The nose of a two-wheeled lunar rover slides on a single foot, which has to ride over dust and stones and skid sideways when the rover steers.

Datum: the ground under the centre of the post that carries the foot; x runs rearward.

- The post is round, 20 mm across, and ends 8 mm above the ground. An M5 thread runs across it, left to right, 17 mm up.
- The foot must come off with one screw, reached from the right side.
- A lamp hangs ahead of the post, 87 mm above the ground. Room: 87 mm ahead, 100 mm behind.
- Loads in Earth trials: 200 N downward; 310 N rearward when it jams on a stone.
- Two are needed a year, at low cost.

The foot should be rounded in every direction, so that it climbs over dust instead of ploughing and can also skid sideways. For two a year, a shape like that is cheapest printed in nylon powder, without a mould.

The hull is about 137 mm long and 58 mm wide. Its tip rises to some 62 mm, lower than the lamp, and the rim sweeps down toward the tail. The walls are 4 mm, with a 4 mm rib along the middle.

The post stands in a 36 mm boss with a 20.3 mm bore. It rests on 8 mm of solid nylon, so the 200 N goes straight down and not through the screw. The boss grips the post over 22 mm. With 310 N at ground level, the pressure in the bore peaks near 4.4 MPa, low for PA12. An 11 mm hole through the right side lets the M5 screw and its washer reach a flat seat on the boss.

CAD program (CadQuery, mm):

```python
"""Ski."""

import cadquery as cq

CLEAR = {2: 2.4, 2.5: 2.9, 3: 3.4, 4: 4.5, 5: 5.5}
POST_D = 20
POST_FOOT = 8
POST_PIN_Z = 17
SKI_BOSS_D = 36
SKI_BOSS_TOP = 30
SKI_ROWS = [(0, -19, 44, 34), (3, -32, 54, 46), (9, -44, 60, 53), (20, -57, 63, 57), (38, -70, 64, 58), (53, -75, 64, 58), (66, -73, 64, 58)]  # height, tip, tail, width about the post
SKI_SHEER = [(-78, 64), (0, 30), (68, 13)]
SKI_WALL, SKI_SEAT_Y = 4, 16.5
SKI_KEEL = [(-22, 3), (42, 3), (54, 13), (0, 24), (-60, 42), (-65, 34), (-50, 16)]  # a rib inside the hull


def ski_hull(wall=0):
    rows = [
        cq.Workplane("XY", origin=((tip + tail) / 2, 0, z + wall))
        .slot2D(tail - tip - 2 * wall, width - 2 * wall)
        .val()
        for z, tip, tail, width in SKI_ROWS
    ]
    return cq.Workplane(obj=cq.Solid.makeLoft(rows))


above_sheer = (
    cq.Workplane("XZ")
    .moveTo(*SKI_SHEER[0])
    .threePointArc(SKI_SHEER[1], SKI_SHEER[2])
    .lineTo(SKI_SHEER[-1][0], 80)
    .lineTo(SKI_SHEER[0][0], 80)
    .close()
    .extrude(40, both=True)
)
boss = (
    cq.Workplane("XY", origin=(0, 0, SKI_WALL / 2))
    .circle(SKI_BOSS_D / 2)
    .extrude(SKI_BOSS_TOP - SKI_WALL / 2)
)
keel = cq.Workplane("XZ").polyline(SKI_KEEL).close().extrude(SKI_WALL / 2, both=True)
post = cq.Workplane("XY", origin=(0, 0, POST_FOOT)).circle(POST_D / 2 + 0.15).extrude(40)
pin_seat = (
    cq.Workplane("XZ", origin=(0, SKI_SEAT_Y, POST_PIN_Z))
    .circle(11 / 2)
    .extrude(-20)
)
pin_hole = (
    cq.Workplane("XZ", origin=(0, SKI_BOSS_D / 2, POST_PIN_Z))
    .circle(CLEAR[5] / 2)
    .extrude(SKI_BOSS_D / 2)
)

result = (
    ski_hull()
    .cut(ski_hull(SKI_WALL))
    .cut(above_sheer)
    .union(boss)
    .union(keel)
    .cut(post)
    .cut(pin_seat)
    .cut(pin_hole)
)
```
